Two of these grip the bit in a hand brace's chuck, passing 25 N m and 300 N of push, and must also hold the bit when it is drawn back. From the point on the axis where their heels meet, they stand in a slot 10 mm wide whose flat floor, 2.5 mm up, is cut by a V with flanks at 45 degrees and a round bottom 7.94 mm across; with the chuck shut, a cone inside the clamping shell narrows from 28.4 mm across at 41 mm to 15 mm at 55 mm, and the shell ends at 59 mm. Lower down, the shell's thread leaves 11.4 mm of radius, while a thick shank moves each heel out by up to 4.8 mm. Bits have square taper tangs, 8 to 10 mm wide and 30 to 42 mm long, held by opposite corners, or round shanks of 4 to 9 mm; a U of 1.2 mm wire must link the heels and spread the noses. 20,000 a year.

Tapered and parallel shanks both have to be held along their length, so the jaw floats: a ball heel of 3.9 mm radius slides in the V, and a nose crowned at 35 mm radius rolls on the cone. Both ends close together.

A V groove deepens from 1.5 to 3.8 mm along the tang. Above it a toothed lip closes to 1.9 mm, behind the shoulder of a 42 mm tang, to pull the bit out. The shoulder of a 30 mm tang stops 12 mm short of the lip, and only friction holds it: the groove deepens 2.3 mm in 42, or 3 degrees, against a friction angle of about 6 for oiled steel, so it holds while the shell is tight. The bit stands on a small lug on each jaw, which enters a notch in the other. Half of 300 N on a 2.6 × 2.2 mm root is 26 MPa in shear; at the lug's tip, 2.2 mm out, it also bends the root at 157 MPa, which the hardened steel carries easily.

The back is 6.5 mm from the face, so even 4.8 mm out it clears the thread. An eye, a groove and a pocket under the nose take the wire.

So many small shapes suit metal injection moulding. I use 42CrMo4, hardened, with half a degree of draft, 9.75 mm wide at the face.

The part in CadQuery (millimetres):

```python
"""Jaw."""

from math import cos, radians, sin, tan
import cadquery as cq

CONE_ANGLE = 25
JAW_W, JAW_R, JAW_DRAFT = 9.75, 8.1, 0.5
HEEL_R, HEEL_NECK = 3.9, 3
JAW_BACK_R, JAW_BACK_FROM, JAW_BACK_TO, JAW_HEAD_Z = 6.5, 6.5, 34, 44  # the back clears the shell's thread round a 10 mm shank
JAW_SHOULDER, NOSE_R, NOSE_FROM, NOSE_ARC = 54, 35, CONE_ANGLE - 1, 9  # the nose is crowned, to roll on the shell's cone
JAW_L = JAW_SHOULDER + NOSE_R * (sin(radians(NOSE_FROM + NOSE_ARC)) - sin(radians(NOSE_FROM)))
JAW_MOST = 6.4
VEE = ((11.5, 1.5), (53.5, 3.8), (54.5, 1.9), (JAW_L - 1, 1.9), (JAW_L + 1, 3.3))
JAW_TEETH, JAW_TOOTH_PITCH, JAW_TOOTH_DEPTH = 3, 1.4, 0.45
LUG_Y, LUG_W, LUG_H, LUG_L, LUG_PLAY = 2.9, 2.6, 2.2, 2.2, 0.4  # each jaw's lug enters a notch in the other, and the bit stands on both
WIRE_D = 1.2
WIRE_TIP, WIRE_TUCK, WIRE_SLOT_W = (5.3, 52.5), 3, 1.6  # in the jaw
EYE_Z, EYE_D, GROOVE_FLOOR = 6.7, 3.6, (3.7, 4.85)  # the groove's floor, at the eye and at the nose


def polar(r, angle, about=(0, 0)):
    return about[0] + r * cos(radians(angle)), about[1] + r * sin(radians(angle))


NOSE_CENTRE = polar(-NOSE_R, NOSE_FROM, (JAW_R, JAW_SHOULDER))


def jaw_hollows():
    """All that lies on the inner side of a jaw: face, heel relief, V groove, teeth, notch, and the eye and pocket for the spring; less the lug."""
    teeth = [p for k in range(JAW_TEETH, 0, -1) for z in [JAW_L - k * JAW_TOOTH_PITCH]
             for p in ((0, z), (JAW_TOOTH_DEPTH, z + JAW_TOOTH_DEPTH), (0, z + 2 * JAW_TOOTH_DEPTH))]
    heel = polar(20, JAW_MOST + 1 - 90)
    face = (
        cq.Workplane("XZ")
        .polyline([heel, (0, 0), *teeth, (0, JAW_L + 20), (-20, JAW_L + 20), (-20, heel[1])])
        .close()
        .extrude(20, both=True)
    )
    sections = [
        cq.Wire.makePolygon([cq.Vector(depth, 0, z), cq.Vector(-1, depth + 1, z), cq.Vector(-1, -depth - 1, z)], close=True)
        for z, depth in VEE
    ]
    vee = cq.Workplane(obj=cq.Solid.makeLoft(sections, True))

    lug_z = VEE[0][0] - LUG_L / 2
    lug = cq.Workplane(origin=(-LUG_H / 2, LUG_Y, lug_z)).box(LUG_H, LUG_W, LUG_L)
    notch = (
        cq.Workplane(origin=(0, LUG_W / 2 + LUG_PLAY - LUG_Y - JAW_W, lug_z))
        .box(2 * (LUG_H + 0.1), JAW_W, LUG_L + 2 * LUG_PLAY, centered=(True, False, True))
    )
    eye = cq.Workplane("YZ", origin=(0, 0, EYE_Z)).circle(EYE_D / 2).extrude(GROOVE_FLOOR[0])

    roof, (x, z) = 0.15, (WIRE_TIP[0] + WIRE_D / 2, WIRE_TIP[1])  # the pocket's roof slopes, so that only the wire's tip bears on it
    pocket = (
        cq.Workplane("XZ")
        .polyline([(0, z - WIRE_TUCK), (x + roof * WIRE_TUCK, z - WIRE_TUCK), (x - roof * 0.7, z + 0.7), (0, z + 0.7)])
        .close()
        .extrude(WIRE_SLOT_W / 2, both=True)
    )
    return face.union(vee).cut(lug).union(notch).union(eye).union(pocket)


def jaw_outside():
    body = (
        cq.Workplane("XZ")
        .moveTo(0, -HEEL_R)
        .threePointArc(polar(HEEL_R, -45), (HEEL_R, 0))
        .lineTo(HEEL_R, HEEL_NECK)
        .lineTo(JAW_BACK_R, JAW_BACK_FROM)
        .lineTo(JAW_BACK_R, JAW_BACK_TO)
        .lineTo(JAW_R, JAW_HEAD_Z)
        .lineTo(JAW_R, JAW_SHOULDER)
        .threePointArc(polar(NOSE_R, NOSE_FROM + NOSE_ARC / 2, NOSE_CENTRE), polar(NOSE_R, NOSE_FROM + NOSE_ARC, NOSE_CENTRE))
        .lineTo(0, JAW_L + 0.2)
        .close()
        .revolve(360, (0, 0, 0), (0, 1, 0))
    )
    narrow = JAW_W / 2 - 2 * JAW_R * tan(radians(JAW_DRAFT))
    sides = (
        cq.Workplane("XY", origin=(0, 0, -JAW_L))
        .polyline([(0, -JAW_W / 2), (2 * JAW_R, -narrow), (2 * JAW_R, narrow), (0, JAW_W / 2), (-JAW_R, JAW_W / 2), (-JAW_R, -JAW_W / 2)])
        .close()
        .extrude(3 * JAW_L)
    )
    # the groove for the spring's leg
    end = WIRE_TIP[1] - WIRE_TUCK
    groove = (
        cq.Workplane("XZ")
        .polyline([(GROOVE_FLOOR[0], EYE_Z), (2 * JAW_R, EYE_Z), (2 * JAW_R, end), (GROOVE_FLOOR[1], end), (GROOVE_FLOOR[0], EYE_Z + EYE_D)])
        .close()
        .extrude(WIRE_SLOT_W / 2, both=True)
    )
    eye = cq.Workplane("YZ", origin=(0, 0, EYE_Z)).circle(EYE_D / 2).extrude(2 * JAW_R, both=True)
    return body.intersect(sides).cut(groove).cut(eye)


result = jaw_outside().cut(jaw_hollows())
```
